Design the body of the thermal camera's weatherproof housing, 200 a year. Datum: the tilt axis where it crosses the housing's centre line.

- Caps: they seal on its ends, 146.2 mm ahead and 129.2 behind. Their outline is 140 mm wide, round above with a radius of 70, and bevelled below to an 80 mm flat at -72. Each has four M4 screws, at x ±55.5, z 26 and x ±51.5, z -42.5.
- Shaft: a flange of 56 mm meets the side toward the head, 65 mm from the centre line. It has a 24 mm pilot, 7 mm long, four M5 screws on a 44 mm circle and a 4 mm dowel 22 mm above the axis. Leads enter through the pilot.
- Camera: 68 x 80 mm in section, up to 1 kg, held by three M5 screws through the floor, 76 and 34 mm ahead and 8 behind.

The housing weighs about 4 kg. Allow for a 100 N hand load on its far side. Rain and sun, IP54.

The outline is the same from end to end, while the shaft needs a thick wall on one side only. An extrusion gives both without a weld: 6063, a 2 mm wall, sawn to 275.4 mm, then milled, drilled and powder coated. At 200 a year that is 55 m of profile.

On the head's side the section is thickened inward to a pad. A 58 mm spot face is milled to 65 mm from the centre line, which leaves 8 mm of metal for the pilot bore, the dowel and the four M5 threads. The hand load acts 135 mm from this seat: 100 x 135 / (2 x 31) = 218 N a screw.

Four ribs run the whole length and take the caps' M4 threads, 14 mm deep. A fifth rib runs along the top. The floor has three 5.5 mm holes. Two shallow grooves mark the sides.

The model, in CadQuery:

```python
"""Thermal tube."""

from math import radians, tan
import cadquery as cq

SIDES = (1, -1)  # left, right
PITCH = {3: 0.5, 4: 0.7, 5: 0.8, 6: 1, 8: 1.25, 10: 1.5, 12: 1.75}
CLEAR = {3: 3.4, 4: 4.5, 5: 5.5, 6: 6.6, 8: 9}
GASKET = 0.8
EDGE_BREAK = 0.5  # lead-in on turned ends and bores
DOWEL = 4
CAM_R = 70
CAM_CREASE = -31
CAM_BOTTOM = -72
CAM_FLAT = 40
TUBE_WALL = 2
CAM_FACE = -155
CAP_T = 8
CAM_END = 150
REAR_CAP_T = 20
TUBE_Y = (CAM_FACE + CAP_T + GASKET, CAM_END - REAR_CAP_T - GASKET)
TUBE_LENGTH = TUBE_Y[1] - TUBE_Y[0]
CAP_SCREWS = [(s * x, z) for s in SIDES for x, z in ((55.5, 26), (51.5, -42.5))]
CAM_PAD, CAM_SPOT, CAM_RIB, STUB_PCD, STUB_SPOT, STUB_PILOT, CAP_THREAD = 57, 65, 61, 44, 58, 24, 14
SHIELD_LINES, SHIELD_Z, SHIELD_LINE = ((1, -105, 120), (-1, -130, -45)), -3, (3, 0.5)  # side, from, to; height; width, depth
THERMAL_SCREWS = (-76, -34, 8)

LOWER_CORNERS = cq.selectors.BoxSelector((-100, -200, -100), (100, 200, -1))


def across():
    """The plane across the housing at its rear end; it looks forward."""
    return cq.Workplane("XZ", origin=(0, TUBE_Y[1], 0))


def housing_outline():
    """Round above, with two bevels and a flat below."""
    return (
        across()
        .moveTo(CAM_R, 0)
        .threePointArc((0, CAM_R), (-CAM_R, 0))
        .lineTo(-CAM_R, CAM_CREASE)
        .lineTo(-CAM_FLAT, CAM_BOTTOM)
        .lineTo(CAM_FLAT, CAM_BOTTOM)
        .lineTo(CAM_R, CAM_CREASE)
        .close()
    )


def tapped(d, depth):
    """A blind thread down from y = 0, with the tap drill's run-out and point under it."""
    core, deep = d - PITCH[d], depth + 2 * PITCH[d]
    return (
        cq.Workplane("XY")
        .polyline([
            (0, 0),
            (d / 2, 0),
            (d / 2, -depth),
            (core / 2, -depth),
            (core / 2, -deep),
            (0, -deep - core / 2 / tan(radians(59))),
        ])
        .close()
        .revolve(360, (0, 0, 0), (0, 1, 0))
    )


# The extrusion: four ribs for the caps' screws, one along the top, and a pad on the side toward the head.
room = (
    housing_outline()
    .offset2D(-TUBE_WALL, "intersection")
    .extrude(TUBE_LENGTH)
    .edges("|Y")
    .edges(LOWER_CORNERS)
    .fillet(2)
)
screw_ribs = (
    across()
    .pushPoints([(x + (1 if x > 0 else -1), z) for x, z in CAP_SCREWS])
    .circle(7)
    .extrude(TUBE_LENGTH)
)
pad = across().center(-(CAM_PAD + 10), 0).rect(20, 2 * CAM_R).extrude(TUBE_LENGTH)
top_rib = (
    across()
    .center(0, CAM_RIB + 6)
    .rect(24, 12)
    .extrude(TUBE_LENGTH)
    .edges("|Y")
    .fillet(2)
)
room = room.cut(screw_ribs).cut(pad).cut(top_rib)
void = (
    room.faces(">Y")
    .wires()
    .toPending()
    .offset2D(-1)
    .offset2D(1)  # rounds its corners
    .extrude(TUBE_LENGTH, combine=False)
)
tube = (
    housing_outline()
    .extrude(TUBE_LENGTH)
    .edges("|Y")
    .edges(LOWER_CORNERS)
    .fillet(3)
    .cut(void)
)

# stub seat
stub_seat = cq.Plane(origin=(-CAM_SPOT, 0, 0), xDir=(0, 0, 1), normal=(-1, 0, 0))
stub_depth = CAM_SPOT - CAM_PAD
tube = (
    tube
    .cut(cq.Workplane(stub_seat).circle(STUB_SPOT / 2).extrude(CAM_R - CAM_SPOT))
    .cut(cq.Workplane(stub_seat).circle(STUB_PILOT / 2).extrude(-stub_depth))
    .cut(cq.Workplane(obj=cq.Solid.makeCone(
        STUB_PILOT / 2 + EDGE_BREAK,
        STUB_PILOT / 2,
        EDGE_BREAK,
        cq.Vector(-CAM_SPOT, 0, 0),
        cq.Vector(1, 0, 0),
    )))
    .cut(cq.Workplane(stub_seat).polarArray(STUB_PCD / 2, 45, 360, 4).circle(5 / 2).extrude(-stub_depth))
    .cut(cq.Workplane(stub_seat).center(STUB_PCD / 2, 0).circle(DOWEL / 2).extrude(-stub_depth))
)

# cap screws
rear_thread = tapped(4, CAP_THREAD)
front_thread = rear_thread.mirror("XZ")
for x, z in CAP_SCREWS:
    tube = tube.cut(front_thread.translate((x, TUBE_Y[0], z)))
    tube = tube.cut(rear_thread.translate((x, TUBE_Y[1], z)))

for side, y0, y1 in SHIELD_LINES:
    tube = tube.cut(
        cq.Workplane("YZ", origin=(side * CAM_R, (y0 + y1) / 2, SHIELD_Z))
        .slot2D(y1 - y0, SHIELD_LINE[0])
        .extrude(SHIELD_LINE[1], both=True)
    )

tube = tube.cut(
    cq.Workplane("XY", origin=(0, 0, CAM_BOTTOM))
    .pushPoints([(0, y) for y in THERMAL_SCREWS])
    .circle(CLEAR[5] / 2)
    .extrude(TUBE_WALL)
)

result = tube
```
